This cover closes the battery's opening in the back of a robot's skirt and carries the charging contacts. Heights are from the floor. The skirt is a 3 mm formed ABS tub of 243 mm outer radius at 50 mm, drawn in by 1.5 degrees up to its flat top at 156 mm. The opening is 198 mm wide, starts at 67 mm and runs out through the top. Two curved contact strips lie outside at 80 and 104 mm, each on two M3 screws 50 mm apart. A metal stop behind offers M3 threads at 76 mm, 15.5 degrees to either side of the middle. Ledges behind the opening's sides back the cover against the dock's 40 N. The battery pack's leads rise behind the cover, through a way in the part above that reaches out to 231 mm radius. It is wiped daily and comes off for battery changes; 600 a year.

The cover has to continue the skirt's curve, draft and top edge across a narrow seam. The surest way is to form it on the skirt's own tool, in the same 3 mm ABS, and rout it out of the tub.

It is 196 mm wide and starts at 68 mm, which leaves a 1 mm seam at the sides and below. The lower corners have a 5 mm radius. At the top it keeps the tub's rounded edge and a lip in to 232 mm radius, which stiffens the upper rim and leaves the space behind open for the pack's leads.

Four 3.4 mm holes take the contact screws. Two countersunk holes take the M3 screws into the stop, so their heads lie flush for wiping. The sides reach over the ledges, and the wall lies against the stop at its screws, so the dock's push goes into skirt and stop and not into two small screws.

CAD program (FreeCAD, mm):

```python
"""Battery hatch. It carries the charging contacts, and comes off toward the back (+y). z = 0 is the skirt's rim, 50 mm above the floor."""

import math
import FreeCAD as App
import Part
from FreeCAD import Vector

WALL = 3
SKIRT_R, SKIRT_Z, SKIRT_TOP_Z, SKIRT_DRAFT, SKIRT_EDGE = 243, 50, 156, 1.5, 6
CONTACT_PITCH = 50
CONTACT_ZS = (80, 104)
HATCH_W, HATCH_Z, HATCH_CORNER, HATCH_LIP_R, HATCH_SCREW_OFF = 196, 68, 5, 232, 15.5  # the battery's hatch
BASE_Z = 62
BASE_T = 8
BASE_TOP_Z = BASE_Z + BASE_T
BATTERY_STOP_T = 12
CLEAR = {3: 3.4, 4: 4.5, 5: 5.5, 6: 6.6, 8: 9}  # clearance holes to ISO 273, medium
SINK_D = 6.72  # countersink for ISO 10642 M3

X, Y, Z = Vector(1, 0, 0), Vector(0, 1, 0), Vector(0, 0, 1)


def tan(degrees):
    return math.tan(math.radians(degrees))


def facing(bearing, r, z, lean=0):
    """A place on a round wall: x along the wall, y up it, z out of it."""
    turn = App.Placement(Vector(0, 0, 0), App.Rotation(Z, bearing))
    return turn * App.Placement(Vector(0, -r, z), App.Rotation(X, 90 - lean))


def turn_of(arc, r):
    return math.degrees(arc / r)


def on_skirt(bearing, z):
    return facing(bearing, SKIRT_R - (z - SKIRT_Z) * tan(SKIRT_DRAFT), z, SKIRT_DRAFT)


CONTACTS = [on_skirt(180, z) for z in CONTACT_ZS]
CONTACT_HOLES = [App.Placement(Vector(0, 0, 0), App.Rotation(Y, side * turn_of(CONTACT_PITCH / 2, SKIRT_R)), Vector(0, 0, -SKIRT_R))
                 for side in (-1, 1)]
CONTACT_BOLTS = [contact * hole for contact in CONTACTS for hole in CONTACT_HOLES]
HATCH_BOLTS = [on_skirt(180 + side * HATCH_SCREW_OFF, BASE_TOP_Z + BATTERY_STOP_T / 2) for side in (-1, 1)]


def placed(shape, places, drop=0):
    """Copies of a shape at the places; drop is the height of the piece's own origin."""
    down = App.Placement(Vector(0, 0, -drop), App.Rotation())
    return [shape.transformed((down * place).toMatrix()) for place in places]


def drills(places, d, depth=16, drop=0):
    """Cutters for holes square to a wall; drop is the height of the piece's own origin."""
    return placed(Part.makeCylinder(d / 2, depth, Vector(0, 0, -depth / 2)), places, drop)


def sunk_hole():
    r = CLEAR[3] / 2
    sink_z = r - SINK_D / 2
    shank = Part.makeCylinder(r, sink_z + 2 * WALL, Vector(0, 0, -2 * WALL))
    sink = Part.makeCone(r, SINK_D / 2 + 1, 1 - sink_z, Vector(0, 0, sink_z))
    return shank.fuse(sink).rotated(Vector(0, 0, 0), Z, 30)


def skirt_form(inset):
    """The skirt as a solid, up from its rim; inset 0 is the outside."""
    top = SKIRT_TOP_Z - SKIRT_Z - inset
    body = Part.makeCone(SKIRT_R - inset, SKIRT_R - inset - top * tan(SKIRT_DRAFT), top)
    return body.makeFillet(SKIRT_EDGE - inset, [e for e in body.Edges if e.BoundBox.ZMin > top - 1])


def hatch_block():
    """The hatch's outline seen along y, as a block toward the back; it runs out at the top."""
    low = HATCH_Z - SKIRT_Z
    block = Part.makeBox(HATCH_W, 2 * SKIRT_R, SKIRT_TOP_Z - SKIRT_Z, Vector(-HATCH_W / 2, 0, low))
    corners = [e for e in block.Edges if e.CenterOfMass.z < low + 1 and e.BoundBox.YLength > 1]
    return block.makeFillet(HATCH_CORNER, corners)


part = skirt_form(0).cut(skirt_form(WALL))
part = part.common(hatch_block())
part = part.cut(Part.makeCylinder(HATCH_LIP_R, SKIRT_TOP_Z))
for cutter in drills(CONTACT_BOLTS, CLEAR[3], drop=SKIRT_Z) + placed(sunk_hole(), HATCH_BOLTS, drop=SKIRT_Z):
    part = part.cut(cutter)

result = part.removeSplitter()
Part.show(result)
```
